A chromed 20 mm piston rod leaves an air cylinder through a closure, and this seal keeps the air in and paper dust out. It sits in an internal groove 28 mm in diameter and 5 mm wide; the closure's bore is 21.5 mm on the outside and 20.6 mm on the pressure side. The rod slides 50 mm at up to 500 mm/s, with up to 1.0 MPa behind the seal and 1.5 MPa at proof. At assembly a 19 mm rod end with two spanner flats passes through it first. Temperature is 5 to 50 °C, the only lubricant is a film of grease, and 4,000 are needed yearly.

Pressure comes from one side only, so a cup section works: its two lips open toward the chamber and air presses them apart, the inner onto the rod and the outer onto the groove. As moulded, the inner lip is 19.2 mm and the outer 28.8 mm, so both are already squeezed between rod and groove at low pressure. The 19 mm rod end still passes inside the inner lip, and its flats can't cut it.

A third, shorter lip at the heel, 19.6 mm inside, wipes dust from the returning rod. One piece therefore does both jobs in one groove. The heel is 27.8 mm outside and the seal 4.7 mm long, which leaves 0.3 mm of end room.

Nitrile suits greased air service at these temperatures, and is soft enough to fold into the closed groove. The seal is pressed in a mould parted at the heel and stripped out of the cavity, so the parting stays off the pressure lips.

CAD program (OpenSCAD, mm):

```openscad
// Rod seal.

$fn = 96;

rod_d = 20;

// The closed outline (height over the rod, z) of the seal.
rod_seal_section = [
    [-0.2, 0], [3.9, 0], [3.9, 2.2], [4.4, 4.2], [4.4, 4.7],
    [3.5, 4.7], [2.5, 2.5], [1.6, 2.5], [0.5, 4.7], [-0.4, 4.7],
    [-0.4, 4.2], [0.3, 2.2], [0.3, 1.3], [-0.2, 0.6]
];

rotate_extrude()
    translate([rod_d / 2, 0])
        polygon(rod_seal_section);
```
